Four terminals link a sensor's vacuum room to the circuit board above it. One design should serve all four. Heights count from the room's ceiling, which is the underside of a 5 mm thick metal lid.

- Two terminals are fused into borosilicate glass beads, bore 1.05 mm, in 3.2 mm holes. They must not touch the lid.
- Two go through 1.05 mm holes in the lid, sealed and earthed to it.
- Board: underside at +8 mm, 1.6 mm thick, plated holes of 1.2 mm. The terminals connect to it and carry it.
- Under each glazed terminal a coil spring, 1.6 mm outside and 1.2 mm inside, stands on a seat at -4.5 mm. It is 4 mm long when fitted, and pushes up with 0.64 N. The terminal must guide it and take its force.
- A ceramic disc lies below, its top at -4 mm. Keep clear of it.
- 4,000 a year.

Sealing to glass picks the metal. Kovar expands only slightly more than sealing borosilicate, where common steels expand more than twice as much and would pull away on cooling. A 2 µm nickel plating protects it and takes solder.

The pin is 1 mm wire, 13.5 mm long, with a collar 1.9 mm across and 0.5 mm thick. The collar is wider than the 1.6 mm spring, so it takes the spring's push, and it stops an earth pin at its 1.05 mm hole. Under a 3.2 mm hole it still clears the lid by 0.65 mm all round.

Below the collar a 2 mm tail guides half the spring's length and ends 1.5 mm above the disc. Upwards the pin reaches 11 mm, so 1.4 mm stands above the board for the solder joint.

Cold heading suits 4,000 a year and wastes no wire. The collar needs 0.5 x 1.9² = 1.8 mm of wire, under two diameters, which can be upset without buckling.

CAD program (CadQuery, mm):

```python
"""Lead pin. The contact spring goes over its tail and bears on its collar."""

import cadquery as cq

PIN_D = 1
PIN_L = 11
PIN_COLLAR = (1.9, 0.5)
PIN_TAIL = 2.5

result = (
    cq.Workplane("XY")
    .workplane(offset=-PIN_TAIL)
    .circle(PIN_D / 2)
    .extrude(PIN_TAIL + PIN_L)
    .union(cq.Workplane("XY").circle(PIN_COLLAR[0] / 2).extrude(-PIN_COLLAR[1]))
)
```
